A tow pin rises and sinks in a housing made of an upper and a lower U-shaped plate. This part closes one side and ties the two plates together. It also guides an arm on the pin.

Heights are from the floor, x from the pin's axis:
- Both U plates have M6 threads at x = ±36, the lower at 90 and the upper at 200.
- The arm is 12 wide and 5.5 thick. It passes out through this part, 52 from the pin's axis. Its underside travels from 105 to 160. It must not turn by more than half a degree, and must be stopped 1 past each end.
- Two switch holders sit outside, with M3 screws at x = −14.3 and −3.3, height 74.8, and at x = 3.3 and 14.3, height 195.7.
- Load: half of a 310 N horizontal pull, acting 305 high. The arm presses with up to 57 N.

200 a year, indoors.

One flat plate can tie the housing, guide the arm and stop it, so I cut all of that in one laser pass from 4 mm S235. It is tapped and zinc plated afterwards.

The plate is 90 wide and runs from 66 to 214 high. At the lower M6 holes it sees 155 × 0.215 = 33 N m, about 9 MPa, so strength does not set the thickness. The M3 threads do: 4 mm gives them eight turns without nuts behind.

The slot is 12.6 wide, which leaves 0.3 each side of the arm. At 52 mm from the axis that allows a third of a degree. It runs from 104 to 166.5, so its ends stop the arm 1 mm past each end of travel.

The four 6.6 mm holes leave M6 screws a little play, to line up both plates before tightening.

CAD program (CadQuery, mm):

```python
"""Switch cheek. Its slot guides and stops the follower's tab, between the two limit switches."""

import math

import cadquery as cq

FRAME_T = 4
STROKE = 55
OVERRUN = 1
FOLLOWER_Z = 105
FOLLOWER_T = 5.5
TAB = (12, 68)
CHEEK_L = 90
CHEEK_LOW = 66
CHEEK_HIGH = 214
BOX_BOLTS = 72
BOX_BOLT_ZS = (90, 200)
LEVER_HINGE = (-11.5, 8.2)
LEVER_TILT = 6.9
LEVER_PRESSED = 4.5
LEVER_ROLLER = (25, 3.6, 4.8)
CARRIER_SLOTS = [(-1, -15), (10, -15)]
SIDES = (-1, 1)  # toward -x, toward +x
CLEARANCE = {3: 3.4, 4: 4.5, 5: 5.5, 6: 6.6, 8: 9, 10: 11}


def roller_at(pressed):
    """Where a microswitch's roller stands, in the switch's coordinates, with its lever pressed by so many degrees."""
    angle = math.radians(LEVER_TILT - pressed)
    x, y = LEVER_ROLLER[:2]
    return (
        LEVER_HINGE[0] + x * math.cos(angle) - y * math.sin(angle),
        LEVER_HINGE[1] + x * math.sin(angle) + y * math.cos(angle),
    )


def carrier_holes(height, way):
    """The holes for a microswitch whose lever is pressed at this height; way is 1 upright, -1 upside down."""
    x, y = roller_at(LEVER_PRESSED)
    top = y + LEVER_ROLLER[2] / 2
    return [(way * (slot[0] - x), height + way * (slot[1] - top)) for slot in CARRIER_SLOTS]


SWITCH_TAPS = carrier_holes(FOLLOWER_Z, 1) + carrier_holes(FOLLOWER_Z + FOLLOWER_T + STROKE, -1)
CHEEK_HOLES = [(end * BOX_BOLTS / 2, z) for z in BOX_BOLT_ZS for end in SIDES]

# Its y is the height over the floor.
cheek = (
    cq.Workplane("XY")
    .pushPoints([(0, (CHEEK_LOW + CHEEK_HIGH) / 2)])
    .rect(CHEEK_L, CHEEK_HIGH - CHEEK_LOW)
    .extrude(FRAME_T)
    .edges("|Z")
    .fillet(6)
    .copyWorkplane(cq.Workplane("XY"))
    .pushPoints(CHEEK_HOLES)
    .circle(CLEARANCE[6] / 2)
    .cutBlind(FRAME_T)
    .pushPoints([(0, FOLLOWER_Z + (STROKE + FOLLOWER_T) / 2)])
    .rect(TAB[0] + 0.6, STROKE + FOLLOWER_T + 2 * OVERRUN)
    .cutBlind(FRAME_T)
    .pushPoints(SWITCH_TAPS)
    .circle(3 / 2)
    .cutBlind(FRAME_T)
)

result = cheek
```
